The load deck of a 20 t rail cart is 2,700 mm wide and made in lengths; this is the middle one. It meets its neighbours 350 mm either side of the cart's middle, each time over the centre of a 200 mm wide beam flange, which ends 618 mm from the centreline on both sides; from 868 to 1,253 mm the joint lies over the edge of a 10 mm thick gusset. Supports run lengthwise below it at these distances from the centreline, on both sides: ribs at 125 and 375 mm, a beam flange from 618 to 868, a stringer at 1,060 and an edge channel from 1,253. A foot of 300 x 300 mm carrying 5 t may be set down anywhere by crane, so the top must be flat and free of obstacles. 40 are needed a year.

The supports settle the outline, 2,700 x 700 mm, so what I choose is the thickness. The foot presses with 49 kN / 90,000 mm² = 0.545 MPa, and the widest gap between supports is 250 mm. Taking the plate as a continuous strip, the moment is 0.545 x 250² / 10 = 3,400 Nmm per mm of width.

At 12 mm that gives 142 MPa, against a yield of 235 for S235. At 8 mm it would be about 320 MPa, and the deck would dish. I take 12 mm.

The plate has no holes, because nothing passes through the deck here. It is laser cut as a plain rectangle. Its two long edges are butt welded to the next plates, and are then ground flush so that loads do not catch. Beam flanges back the joint as far as 868 mm from the centreline. In the outer 482 mm at each end the gusset's edge is too narrow to back it surely, so there a run is first laid from below, and ground flush before the gusset goes on.

CAD program (CadQuery, mm):

```python
"""Middle deck."""

import cadquery as cq

DECK_W = 2700
PLATE = 12  # deck, webs, end plates and side plates
MID_Y = 350
start = -MID_Y
end = MID_Y

# five plates that fit the laser's table are butt welded and ground flush
# the welder grinds a V into each butt; plates and webs are drawn with that V filled
result = cq.Workplane("XY").box(DECK_W, end - start, PLATE)
```
